Needed: 800 idler sprockets a year, four for each pipe-crawling saw carriage, to turn a duplex chain 08B-2 (pitch 12.7, rollers 8.51, rows 13.92 mm apart) under up to 10 kN at about 0.3 rpm, in mud and water. Measured outward from the side plate's face, the fixed 15 mm journal runs from 16.8 to 35.2 mm, behind it stands a neck of up to 24 mm diameter, and the chain's rows are centred at 22.6 and 36.5 mm. An end washer closes the journal, with a 19 mm boss from 35.2 mm and a 31 mm flange from 37.7 to 40.2 mm.

At 10 kN and a fraction of a turn a minute, plain bushes suit better than balls. Two flanged composite bushes, 15 x 17 x 9 mm, are pressed in from both sides. The chain pulls midway between its rows, 29.5 mm from the plate, and the bushes' middles lie at 21.5 and 30.5 mm, so the outer one takes 8.04 / 9 = 89% of the load and bears 8,900 / (15 x 9) = 66 MPa. At so slow a turn, makers allow such bushes 80 MPa or more. Their flanges take the side play against neck and washer.

Fifteen teeth give a pitch diameter of 61.1 mm. The tips are 66 mm across, and the neck between the rows is 46 mm, which leaves the chain's link plates about 1 mm. The 17 mm seat is 16 mm long. Inboard, the bore opens to 25 mm, which clears both the bush's flange and the 24 mm neck. Outboard, a 32 mm mouth lets the washer sink in.

The blank is turned from C45, and the tooth gaps are milled through both rows at once, so the rows stay in line. The teeth are induction hardened against grit, and the bushes' seat is ground afterwards.

CAD program (CadQuery, mm):

```python
"""Idler. z runs outward along its axis, and the side plate's face lies at z = 110."""

import math
import cadquery as cq

CHAIN_PITCH, SEAT_R, SEAT_ANGLE, ROW_PITCH, ROW_W = 12.7, 4.35, 128, 13.92, 7
TIP_W, TIP_TAPER = 4.2, 4.5
SPROCKET_OUT = 150
IDLER_TEETH, IDLER_TIP_D, IDLER_NECK_D = 15, 66, 46
IDLER_IN = 125
IDLER_BEARING = 127
IDLER_BUSH = (15, 17, 9, 23, 1)  # composite: bore, outside, length, flange, wall
END_WASHER_D = 31
EDGE, BORE_EDGE = 0.5, 1  # chamfers


def polar(radius, angle, centre=(0, 0)):
    return centre[0] + radius * math.cos(math.radians(angle)), centre[1] + radius * math.sin(math.radians(angle))


def sprocket_rows(tip_d, neck_d):
    """The blank of two rows of teeth, tapered to their tips."""
    corners, shoulder, taper = [], tip_d / 2 - TIP_TAPER, (ROW_W - TIP_W) / 2
    for end in (SPROCKET_OUT - ROW_PITCH, SPROCKET_OUT):
        start = end - ROW_W
        corners += [(neck_d / 2, start), (shoulder, start), (tip_d / 2, start + taper), (tip_d / 2, end - taper), (shoulder, end), (neck_d / 2, end)]
    return corners[:-1]


def chain_radius(teeth):
    return CHAIN_PITCH / 2 / math.sin(math.pi / teeth)


def roller_gap(teeth):
    """One gap on +x: the flank's outer end, the end of the seat, and the seat's bottom."""
    seat = polar(SEAT_R, 180 - SEAT_ANGLE / 2, (chain_radius(teeth), 0))
    return polar(5.5, 90 - SEAT_ANGLE / 2, seat), seat, (chain_radius(teeth) - SEAT_R, 0)


IDLER_WEB = IDLER_BEARING + IDLER_BUSH[4], IDLER_BEARING + 2 * IDLER_BUSH[2] - IDLER_BUSH[4]  # the faces that the bushes' flanges seat on

neck_r = IDLER_NECK_D / 2
flange_r = (IDLER_BUSH[3] + 2) / 2
bore_r = IDLER_BUSH[1] / 2
washer_r = (END_WASHER_D + 1) / 2

# The half section as (radius, z): up the outside, then down the bore
section = [
    (neck_r - EDGE, IDLER_IN),
    (neck_r, IDLER_IN + EDGE),
    *sprocket_rows(IDLER_TIP_D, IDLER_NECK_D),
    (washer_r + EDGE, SPROCKET_OUT),
    (washer_r, SPROCKET_OUT - EDGE),
    (washer_r, IDLER_WEB[1]),
    (bore_r + BORE_EDGE, IDLER_WEB[1]),
    (bore_r, IDLER_WEB[1] - BORE_EDGE),
    (bore_r, IDLER_WEB[0] + BORE_EDGE),
    (bore_r + BORE_EDGE, IDLER_WEB[0]),
    (flange_r, IDLER_WEB[0]),
    (flange_r, IDLER_IN + EDGE),
    (flange_r + EDGE, IDLER_IN),
]
idler = cq.Workplane("XZ").polyline(section).close().revolve(360, (0, 0), (0, 1))

tip, seat, bottom = roller_gap(IDLER_TEETH)
gap = (
    cq.Workplane("XY", origin=(0, 0, SPROCKET_OUT))
    .moveTo(*seat)
    .threePointArc(bottom, (seat[0], -seat[1]))
    .lineTo(tip[0], -tip[1])
    .lineTo(tip[0] + 3, 0)
    .lineTo(*tip)
    .close()
    .extrude(-(ROW_PITCH + ROW_W + 1))
)
for k in range(IDLER_TEETH):
    idler = idler.cut(gap.rotate((0, 0, 0), (0, 0, 1), (k + 0.5) * 360 / IDLER_TEETH))

result = idler
```
